Where a cart's rollers run in under a housing, the opening has to be closed so that no finger is drawn in. Fifteen rollers of 76 mm diameter lie at 119.06 mm pitch, centred between side walls whose inner faces are 1790 mm apart. The housing top's underside is 55 mm above the roller axes, and your part is welded to it.

The top must lift straight off with the rollers in place. EN 619 allows 5 mm between a roller and a fixed edge. On one side of the cart a chain guard behind the opening ends 15 mm below the axes. The roller axles lie loose in slots 25 mm deep above their centres and must not jump out. Two per cart, 120 a year.

To lift off, the closure can only reach round the rollers from above. I cut a 5 mm S235 plate, 1788 mm long, with fifteen arches that are open below.

Each arch has a 42.5 mm radius about the roller's axis. That leaves 4.5 mm all round the upper half, and 4.8 mm at the mouth of a broken edge. It also means a roller can rise only 4.5 mm, far too little to leave its slot.

The teeth between the arches are 34 mm wide and end level with the axes, where the gap is still 4.5 mm. Teeth 30 mm longer would overlap the chain guard, but their flanks would run straight down while the roller curves away. The gap would grow to 7 mm beside the guard and 14 mm on the side without one, which misses the 5 mm limit by 2 mm and 9 mm, and a rising roller could draw a finger up into the wedge. I've asked the chain guard's designer to raise the guard 15 mm to meet the teeth, with its own arches at the same 42.5 mm radius. The cart mustn't run without that, since 15 mm would stand open to the chains. Above each roller 12.5 mm of plate remains. There is 1 mm of play at each side wall. The laser gives the arches their accuracy, and both sides are broken by 0.3 mm except along the welded top edge.

The part in CadQuery (millimetres):

```python
"""Comb. Closes a housing round the rollers' ends; its scallops are open below, so that it lifts off.

Drawn lying flat: the origin is on the middle roller's axis, y points up on the cart, and z runs through the plate.
"""

import cadquery as cq

BEARER = (140, 70, 114, 14)  # 43 kg/m rail: height, head, foot, web
RAIL = (80, 43, 80, 8)  # 15 kg/m running rail
RAIL_TOP = BEARER[0] + RAIL[0]
WIDTH = 1800
HEIGHT = 750
CLEARANCE = 50
BOTTOM = RAIL_TOP + CLEARANCE
TOP = BOTTOM + HEIGHT
SKIN = 5
EDGE_BREAK = 0.3  # ground on the cut edges that a hand meets, on pieces too large to tumble
INNER = WIDTH / 2 - SKIN  # inside of the housings
NIP = 4.5
COMB_Z, COMB_PLAY = 960, 1  # the teeth end level with the rollers' axes: any lower, and the gap to a roller widens into a wedge
CHAIN_PITCH = 15.875
LOOP_SPAN = 7.5
ROLLERS = 15
ROLLER_D = 76
ROLLER_Z = 960
ROLLER_PITCH = LOOP_SPAN * CHAIN_PITCH
ROLLER_Y = [(k - (ROLLERS - 1) / 2) * ROLLER_PITCH for k in range(ROLLERS)]
SCALLOP = ROLLER_D + 2 * NIP

as_cut = False

scallops = (
    cq.Workplane("XY")
    .pushPoints([(y, -SCALLOP / 2) for y in ROLLER_Y])
    .slot2D(2 * SCALLOP, SCALLOP, 90)
    .extrude(SKIN)
)
comb = (
    cq.Workplane("XY", origin=(0, COMB_Z - ROLLER_Z, 0))
    .box(2 * (INNER - COMB_PLAY), TOP - SKIN - COMB_Z, SKIN, centered=(True, False, False))
    .cut(scallops)
)
if not as_cut:
    comb = comb.faces("|Z").edges("not >Y").chamfer(EDGE_BREAK)

result = comb
```
